A walking robot carries its battery under the lower body plate, where it can be freed from below. Measure from the centre of the tray's upper face, x along the pack, in mm.

- Pack: 140 ±2 × 44 × 24, 300 g, on a 1 mm pad. Two straps, 25 × 1.2, wrap pack and tray.
- Should the straps slip, the pack must not slide out endways. Leave 143 between two rubber pads, each 1.5 thick, 30 wide and 12 high.
- The body plate's underside is 10 above, with an opening 151 × 50 through which the pack rises.
- The tray hangs from M3 threads at (±78, ±30).
- M3 pillars at (±14, ±30) bear on the body plate when the robot, 28 N with its load, lies on the straps.
- Dry rooms; 300 a year.

One piece of 1.9 mm 5052-H32 can be floor and end stops together. It is laser-cut with a floor of 166 × 70 mm, two tabs are bent up, and it is anodised.

The stops' inner faces stand 73 mm from the centre: half of 143, plus a 1.5 mm pad. Their outer faces are then at 74.9 mm and pass the opening's ends with 0.6 mm to spare. They rise 14 mm, enough to back the 12 mm pads above the bend. If the tray is tipped on end, the pack's 3 N at a stop's top edge gives 3 × 14 / (30 × 1.9² / 6) = 2.3 MPa.

Reliefs 2 mm wide free each 30 mm tab, so the brake doesn't tear the floor beside it. Four slots of 29 × 4 mm pass the straps close beside the pack. Eight plain holes take the M3 screws.

The part in FreeCAD (millimetres):

```python
"""Battery tray. Origin in the middle of the floor's underside: the upper face, the brief's datum, is at z = 1.9."""

import math

import FreeCAD as App
import Part
from FreeCAD import Vector

PLATE_T = BEND_R = 1.9  # stock gauge
M3_CLEAR = 3.4
POST_Y = 30
POSTS, TRAY_MIDDLE = ([(sx * x, sy * POST_Y) for sx in (1, -1) for sy in (1, -1)] for x in (78, 14))
TRAY = (166, 70)
STOP_W = 30
STOP_H = 14
STOP_RELIEF = 2
BATTERY = (140, 44, 24)
BAY_PLAY, STOP_PAD_T = 3, 1.5  # between the stop pads: packs run up to 2 over length, and the bends stray 0.5; the straps hold the pack
STOP_X = (BATTERY[0] + BAY_PLAY) / 2 + STOP_PAD_T
STRAP_X = 38
STRAP_W = 25
STRAP_T = 1.2


def slot(x, y, length, width):
    """Slot cutter along X through the floor, centred on x, y."""
    r = width / 2
    h = length / 2 - r
    a, b = Vector(x - h, y - r, 0), Vector(x + h, y - r, 0)
    c, d = Vector(x + h, y + r, 0), Vector(x - h, y + r, 0)
    wire = Part.Wire([
        Part.LineSegment(a, b).toShape(),
        Part.Arc(b, Vector(x + h + r, y, 0), c).toShape(),
        Part.LineSegment(c, d).toShape(),
        Part.Arc(d, Vector(x - h - r, y, 0), a).toShape(),
    ])
    return Part.Face(wire).extrude(Vector(0, 0, PLATE_T))


bend_x = STOP_X - BEND_R

tray = Part.makeBox(TRAY[0], TRAY[1], PLATE_T, Vector(-TRAY[0] / 2, -TRAY[1] / 2, 0))
tray = tray.makeFillet(5, [e for e in tray.Edges if abs(e.CenterOfMass.z - PLATE_T / 2) < 0.01])

cutters = [Part.makeCylinder(M3_CLEAR / 2, PLATE_T, Vector(x, y, 0)) for x, y in POSTS + TRAY_MIDDLE]
for sx in (1, -1):
    for sy in (1, -1):
        cutters.append(slot(sx * STRAP_X, sy * (BATTERY[1] + STRAP_T) / 2, STRAP_W + 4, 4))
# each end stop is cut free between two reliefs
for sx in (1, -1):
    cutters.append(Part.makeBox(2 * STOP_H, STOP_W + STOP_RELIEF, PLATE_T,
                                Vector(sx * (bend_x + STOP_H) - STOP_H, -(STOP_W + STOP_RELIEF) / 2, 0)))
    for sy in (1, -1):
        cutters.append(slot(sx * (bend_x + STOP_H - STOP_RELIEF), sy * (STOP_W + STOP_RELIEF) / 2,
                            2 * STOP_H, STOP_RELIEF))
for cutter in cutters:
    tray = tray.cut(cutter)

bend_z = PLATE_T + BEND_R
top = PLATE_T + STOP_H
k = math.sqrt(0.5)


def point(x, z):
    return Vector(x, -STOP_W / 2, z)


outer_r = BEND_R + PLATE_T
profile = Part.Wire([
    Part.LineSegment(point(bend_x - 1, 0), point(bend_x, 0)).toShape(),
    Part.Arc(point(bend_x, 0), point(bend_x + k * outer_r, bend_z - k * outer_r),
             point(STOP_X + PLATE_T, bend_z)).toShape(),
    Part.LineSegment(point(STOP_X + PLATE_T, bend_z), point(STOP_X + PLATE_T, top)).toShape(),
    Part.LineSegment(point(STOP_X + PLATE_T, top), point(STOP_X, top)).toShape(),
    Part.LineSegment(point(STOP_X, top), point(STOP_X, bend_z)).toShape(),
    Part.Arc(point(STOP_X, bend_z), point(bend_x + k * BEND_R, bend_z - k * BEND_R),
             point(bend_x, PLATE_T)).toShape(),
    Part.LineSegment(point(bend_x, PLATE_T), point(bend_x - 1, PLATE_T)).toShape(),
    Part.LineSegment(point(bend_x - 1, PLATE_T), point(bend_x - 1, 0)).toShape(),
])
stop = Part.Face(profile).extrude(Vector(0, STOP_W, 0))
stop = stop.makeFillet(2, [e for e in stop.Edges
                           if e.CenterOfMass.z > top - 0.01 and abs(e.CenterOfMass.y) > STOP_W / 2 - 0.01])

tray = tray.multiFuse([stop, stop.mirror(Vector(0, 0, 0), Vector(1, 0, 0))]).removeSplitter()

result = tray
Part.show(result)
```
